The roof of a locked outdoor cabinet must come off for service, but only for someone who is already inside. Brackets under its eaves, one at the front and one at the rear, take the screws.

- Each bracket lies in the corner between the roof's flat underside and an upright sheet of the cabinet, on the outside of that sheet.
- M6 screws come through the sheet from inside, 17 mm below the roof: one at mid-width and one 500 mm to either side.
- Nobody can hold a nut outside, so the threads must stay in place by themselves.
- The eaves' edge hangs 40 mm below the roof's underside and must hide the bracket. At the rear it is 43 mm from the upright sheet.
- The same part serves front and rear: 600 a year.

Screws that are worked only from inside need captive threads outside. Each bracket is an angle of 3 mm DC01 whose upright leg has holes for three clinch nuts, so one person with one spanner can release the roof.

The angle is laser-cut and folded once. The upper leg, 30 mm wide, is welded under the roof and stops 13 mm short of the rear eaves. The upright leg is 27 mm deep, so the 40 mm eaves hide it.

The nuts' holes are 8.7 mm, cut 17 mm below the roof. An 11 mm nut there clears the bend by 5.5 mm and leaves 4.5 mm to the lower edge, so it sits flat on the sheet.

The bracket is 1,100 mm long, which carries it 50 mm past the outer screws. It is symmetrical about its middle, so turning it round makes the other one.

CAD program (CadQuery, mm):

```python
"""Roof angle. Under the eaves, front and rear."""

import cadquery as cq

CLINCH_HOLE = 8.7
ROOF_BOLT_YS, ROOF_BOLT_DOWN, ROOF_ANGLE_L, ROOF_ANGLE_W, ROOF_ANGLE_H = (-500, 0, 500), 17, 1100, 30, 27
LINK_T = 3

angle = (
    cq.Workplane("XZ")
    .polyline([
        (0, 0),
        (ROOF_ANGLE_W, 0),
        (ROOF_ANGLE_W, -LINK_T),
        (LINK_T, -LINK_T),
        (LINK_T, -ROOF_ANGLE_H),
        (0, -ROOF_ANGLE_H),
    ])
    .close()
    .extrude(ROOF_ANGLE_L / 2, both=True)
)

# The bend: the inside radius is one thickness.
angle = angle.edges("|Y").edges(cq.selectors.NearestToPointSelector((LINK_T, 0, -LINK_T))).fillet(LINK_T)
angle = angle.edges("|Y").edges(cq.selectors.NearestToPointSelector((0, 0, 0))).fillet(2 * LINK_T)

bolt_holes = (
    cq.Workplane("YZ")
    .pushPoints([(y, -ROOF_BOLT_DOWN) for y in ROOF_BOLT_YS])
    .circle(CLINCH_HOLE / 2)
    .extrude(LINK_T)
)

result = angle.cut(bolt_holes)
```
